This is the floor of a hand-carried wafer magazine that sits on a machine's platform, 223 front to back, with a rear notch 103 x 11 for a lug. Take the centre of the underside as datum. Two side walls seat against its ends, 215.4 apart. Their M4 screws come in 4.5 up, at 0, ±23, ±94.5 and ±106.5 front to back, and a 3 mm dowel in each end, 100.5 ahead, must stand out 3.

A lock rod of 4.9, with a point 1.9 across, drops in 40 right and 101.5 ahead. Its only guide is a hole 8 long with 0.1 play, 211 higher up. The rod pushes forwards with 70 N, and an M3 x 7 ball plunger from the front holds it, 4 up. Two optional rods need 5.5 holes at 92 either side, 104.5 behind, each with an M3 cross screw. There is 14 of height, and mass counts.

An 8 mm plate of 6061, milled on both faces and tapped round its edges in a jig, gives the M4 end screws room at 4.5 up.

Two windows of 188 x 72 take out 0.58 kg. They leave a band 22 wide across the middle, and side strips 13.7 wide, deeper than the 9.5 mm end holes.

The rod's hole is reamed to 5. With 0.1 play over 8 mm, the rod's point can wander 0.1 / 8 × 211 = 2.6 by the time it arrives. A funnel 9 across catches it up to 4.5 − 0.95 = 3.5 off centre. The plunger's thread runs in from the front edge at mid-thickness.

Dowel seats are reamed to 2.98 for a press fit. The lug's notch has R2.5 inner corners for the cutter and 3 mm chamfers at its mouth.

The model, in build123d:

```python
"""Base."""

from build123d import *

SIDES = (-1, 1)
CORE = {2: 1.6, 2.5: 2.05, 3: 2.5, 4: 3.3}  # tap drills
WIDTH = 230
DEPTH = 223
PLATE = 8
GROOVE_DEEP = 0.7
SPAN = WIDTH - 2 * (PLATE - GROOVE_DEEP)  # between the side walls, each 8 thick with the base let in 0.7
BAR_W = 22
BAR_Y = (DEPTH - BAR_W) / 2
BAR_SCREWS = (-6, 6)
END_SCREWS = [s * BAR_Y + y for s in SIDES for y in BAR_SCREWS]
BASE_SCREWS = sorted([*END_SCREWS, -23, 0, 23])
SCREW_EDGE = 4.5
FRAME_THREAD, FRAME_DRILL = 8.4, 9.5
DOWEL_D = 3
DOWEL_TIGHT = 2.98
DOWEL_REAM = 5.5
DOWEL_DRILL = 6.2
POCKET_R = 10
BASE_NOTCH_W, BASE_NOTCH_DEEP, BASE_NOTCH_C, BASE_NOTCH_R = 103, 11, 3, 2.5
WINDOW_W, WINDOW_L, WINDOW_Y = 188, 72, 47  # lightening windows in the base
ROD_X = 40
ROD_Y = -101.5
ROD_HOLE = 5
ROD_FUNNEL = 9  # leads the rod's point into the base
SPARE_X, SPARE_Y, SPARE_D = 92, 104.5, 5.5  # empty holes at the rear corners


def facing(point, normal):
    """A place whose z axis points along normal."""
    return Plane(origin=point, z_dir=normal).location


def end_threads(ys, z):
    """Blind M4 threads in both ends of a cross member."""
    with Locations(*[facing((s * SPAN / 2, y, z), (s, 0, 0)) for s in SIDES for y in ys]):
        CounterBoreHole(CORE[4] / 2, 4 / 2, FRAME_THREAD, FRAME_DRILL)


def dowel_seats(y, z):
    """Reamed blind holes in both ends of a cross member."""
    with Locations(*[facing((s * SPAN / 2, y, z), (s, 0, 0)) for s in SIDES]):
        CounterBoreHole((DOWEL_D - 0.2) / 2, DOWEL_TIGHT / 2, DOWEL_REAM, DOWEL_DRILL)


def rod_holes(xs, y, d, edge_y):
    """Upright holes for a rod, each with an M3 thread from the nearest edge."""
    with Locations(*[(x, y, PLATE) for x in xs]):
        Hole(d / 2)
    with Locations(*[facing((x, edge_y, PLATE / 2), (0, edge_y, 0)) for x in xs]):
        Hole(3 / 2, abs(edge_y - y))


with BuildPart() as base:
    with BuildSketch() as plan:
        Rectangle(SPAN, DEPTH)
        with Locations((0, DEPTH / 2)):
            Rectangle(BASE_NOTCH_W, 2 * BASE_NOTCH_DEEP, mode=Mode.SUBTRACT)
        fillet(plan.vertices().group_by(Axis.Y)[1], BASE_NOTCH_R)
        chamfer(plan.vertices().group_by(Axis.Y)[-1].sort_by(Axis.X)[1:3], BASE_NOTCH_C)
        with GridLocations(0, 2 * WINDOW_Y, 1, 2):
            RectangleRounded(WINDOW_W, WINDOW_L, POCKET_R, mode=Mode.SUBTRACT)
    extrude(amount=PLATE)
    end_threads(BASE_SCREWS, SCREW_EDGE)
    dowel_seats(-BAR_Y, SCREW_EDGE)
    rod_holes([ROD_X], ROD_Y, ROD_HOLE, -DEPTH / 2)
    with Locations((ROD_X, ROD_Y, PLATE)):
        CounterSinkHole(ROD_HOLE / 2, ROD_FUNNEL / 2, counter_sink_angle=90)
    rod_holes([-SPARE_X, SPARE_X], SPARE_Y, SPARE_D, DEPTH / 2)

result = base.part
```
